- Part: the piston of a gas-charged cylinder that pulls on a robot's arm to carry its weight.
- Bore 64, honed. Stroke 272, all day long.
- Rod: 32 across. Its end has an M16 thread, and an O-ring in the rod's own groove 5 to 9 mm from the end.
- Pressure acts on the rod side only: 148 bar in slow work, 193 when fast. The other side is dry and vented.
- Seal to fit: 64 × 55 × 5.8.
- Guide tape to fit: 9.7 wide, 2.5 thick. Steel must not touch the bore.
- An M16 socket screw, head 24 across, enters from the dry side.
- 30 a year.

Pressure pushes the piston off the rod, so the screw's head carries everything: 19.3 N/mm² × 2,413 mm² = 46.6 kN. Under a 24 mm head, on a 17.5 hole that its 0.8 chamfer opens to 19.1, that is 281 N/mm², past the yield of mild steel. I turn it from 42CrMo4 and leave a floor 22 thick under the rod.

The rod sits in a bore 32.1 across and 14 deep, which covers its O-ring. Seat and both grooves are cut in one chucking, so they run true to each other.

The outside is 63.5, a quarter millimetre clear all round. The tape's groove has a root of 59 and is 10 wide, so the tape stands proud and keeps steel off the bore. It lies on the dry side. The seal's groove, root 55 and 6 wide, is nearer the pressure, with a 6 mm land behind it. Overall length is 36.

The part in CadQuery (millimetres):

```python
"""Piston."""

import cadquery as cq

CLEARANCE = {3: 3.2, 4: 4.5, 5: 5.5, 6: 6.6, 8: 9, 10: 11, 12: 13.5, 16: 17.5, 20: 22, 24: 25}
SLIP = 0.05
BARREL_BORE = 64
ROD_D = 32
PISTON_FLOOR, PISTON_LENGTH = 22, 36
PISTON_GROOVE, GUIDE_GROOVE = (55, 21, 27), (59, 5, 15)  # grooves: root diameter, from, to


def groove(root, z0, z1):
    return (
        cq.Workplane("XY")
        .workplane(offset=z0)
        .circle(root / 2 + 10)
        .circle(root / 2)
        .extrude(z1 - z0)
    )


piston = (
    cq.Workplane("XY")
    .circle(BARREL_BORE / 2 - 0.25)
    .extrude(PISTON_LENGTH)
    .faces(">Z")
    .workplane()
    .cboreHole(CLEARANCE[16], ROD_D + 2 * SLIP, PISTON_LENGTH - PISTON_FLOOR)
)

# a lead-in chamfer on each square outside corner
piston = piston.faces("<Z or >Z").edges().chamfer(0.8)
piston = (
    piston.edges("%CIRCLE")
    .edges(cq.selectors.RadiusNthSelector(0))
    .edges(">Z")
    .chamfer(0.8)
)

piston = piston.cut(groove(*PISTON_GROOVE)).cut(groove(*GUIDE_GROOVE))

result = piston
```
